- Part of a swinging comb that carries one side of a 50 kg sack in a robot's gripper. Two of these bars run parallel, 95 mm apart in height, and hold the comb's fingers.
- Fingers: five upright stainless rods of 16 mm, at a pitch of 133 mm, lie against both bars.
- Comb arms: two stainless plates, 8 mm thick, 196 mm to each side of the middle. The bars may pass through them.
- Load: 745 N on the fingers, 190 mm in front of the bars.
- Corrosive fertiliser dust; the comb can't be painted where sacks rub. Ribbed plastic plugs, pressed in after welding, shut both ends of each bar.
- Every kilogram counts at the arm's end. 720 a year.

Two bars one above the other take the fingers' moment as a push and a pull, so neither has to resist twisting. The pair of forces is 745 x 190 / 95 = 1,490 N on each bar, or 298 N at each finger.

Between the arms this bends a bar with 27 N m. Square tube of 25 x 25 x 2 has a section modulus of about 1,190 mm³ with its rounded corners, so the stress is 23 MPa, and about 28 with the bar's share of the weight. A solid bar would add mass and nothing useful.

The flat side gives every finger a straight line to be welded on, and the square section keeps the bar from turning in the arms while it is set up.

Stainless 304 needs no paint. The tube is sawn to 570 mm, which is 19 mm past the middle of the outermost fingers, and has no other machining.

The part in CadQuery (millimetres):

```python
"""Comb bar."""

import cadquery as cq

COMB_BAR = (25, 25, 2, 4)
BAR_LENGTH = 570


def box_tube(size, length):
    """A length of stock along z, centred on the origin."""
    w, h, wall, r = size
    bore = cq.Workplane("XY").box(w - 2 * wall, h - 2 * wall, length).edges("|Z").fillet(r - wall)
    return cq.Workplane("XY").box(w, h, length).edges("|Z").fillet(r).cut(bore)


result = box_tube(COMB_BAR, BAR_LENGTH)
```
